A rotation stage's platter is split in two and squeezed onto its shaft, where it both turns and holds by dry friction. Design the half that takes the clamp screws' threads. Datum: load face and axis, x along the split.

The shaft is 7 mm across and hard-coated, with a collar 7.5 mm across and 2.2 mm wide centred 2.4 mm behind the face, and a shoulder 4.55 mm behind it. Two M1.2 screws at x ±9.5, 1.05 mm behind the face, reach 3.3 mm past the axis plane, with plain shanks up to 0.3 mm past it. They pull 19 N in all, and the halves must never touch.

Holders screw in with M2 at x ±5.5, y 5.5, 2 mm deep. A sensor plate lies 3.5 mm behind the face; its opening is 11 mm, and the half passes through it 0.9 mm off centre. Tilt reaches 35 N mm, from a load screwed to both halves. Vacuum, 1 K, 30 T; 300 a year.

The seat decides this part. A full half-round bore could bear anywhere and wedge, so it is relieved by 0.1 mm at the crown and at the split. That leaves two pads at 45 degrees, each pressed with 19 / (2 cos 45°) = 13 N.

Against tilt, a boss 9 mm across lengthens the seat to 4.5 mm, and it still passes the opening when moved 0.9 mm aside. A race 2.24 mm wide gives the collar 0.04 mm of end play.

The disc is 22 mm across and 2.1 mm thick, enough for the M2 screws and for 0.45 mm of metal on each side of the M1.2 threads. Those holes open to 1.3 mm for the first 0.9 mm, to clear the plain shanks. The half stops 0.25 mm short of the axis plane, so the split stays open.

Titanium grade 2 is light and non-magnetic. Bare, it would gall when it rubs dry in vacuum, so the pads are gilded and run on the shaft's hard coat. Both halves are turned and honed as one disc, then parted by wire erosion.

CAD program (FreeCAD, mm):

```python
"""Tapped half. The origin is on the axis, in the middle of the disc's thickness: the load face lies at z = 1.05, the boss toward -z."""

import FreeCAD as App
import Part
from FreeCAD import Vector

M12 = 1.2
M2 = 2
M12_CLEAR = 1.3
RUN_OUT = 0.9
JOURNAL_D = 7
COLLAR_W = 2.2
COLLAR_Z = -1.35
PLATTER_D = 22
SPLIT = 0.5
PLATTER_T = 2.1
SEAT_OD, SEAT_L = 9, 4.5                    # a boss at the rear lengthens the seats
LOAD_SQUARE = 11                            # load face: ISO M2 threads, 1.6 at the core, on the two +y corners of this square
CLAMP_X = 9.5
RELIEF_D, RELIEF_AT = 5.2, 1                # 0.1 deep at crown and split, so that each half bears on two pads at 45 degrees
RACE_D, RACE_W = 7.7, COLLAR_W + 0.04
TAPPED_LOADS = [(x * LOAD_SQUARE / 2, LOAD_SQUARE / 2) for x in (-1, 1)]
CLAMP_HOLES = [Vector(x, 0, 0) for x in (-CLAMP_X, CLAMP_X)]


def platter_half(side, loads):
    """One half of the turned disc, on the +y or -y side of the split."""
    seat_z = PLATTER_T / 2 - SEAT_L
    below, through = seat_z - 1, SEAT_L + 2

    half = Part.makeCylinder(PLATTER_D / 2, PLATTER_T, Vector(0, 0, -PLATTER_T / 2))
    half = half.fuse(Part.makeCylinder(SEAT_OD / 2, SEAT_L, Vector(0, 0, seat_z))).removeSplitter()
    half = half.cut(Part.makeCylinder(JOURNAL_D / 2, through, Vector(0, 0, below)))
    for x, y in ((RELIEF_AT, 0), (0, RELIEF_AT), (-RELIEF_AT, 0), (0, -RELIEF_AT)):
        half = half.cut(Part.makeCylinder(RELIEF_D / 2, through, Vector(x, y, below)))
    half = half.cut(Part.makeCylinder(RACE_D / 2, RACE_W, Vector(0, 0, COLLAR_Z - RACE_W / 2)))

    split_y = side * (SPLIT + PLATTER_D) / 2 - PLATTER_D / 2
    half = half.common(Part.makeBox(2 * PLATTER_D, PLATTER_D, through, Vector(-PLATTER_D, split_y, below)))
    for x, y in loads:
        half = half.cut(Part.makeCylinder(M2 / 2, through, Vector(x, y, below)))
    return half


half = platter_half(1, TAPPED_LOADS)
for p in CLAMP_HOLES:
    half = half.cut(Part.makeCylinder(M12 / 2, PLATTER_D / 2, p, Vector(0, 1, 0)))
    half = half.cut(Part.makeCylinder(M12_CLEAR / 2, SPLIT / 2 + RUN_OUT, p, Vector(0, 1, 0)))

result = half.removeSplitter()
Part.show(result)
```
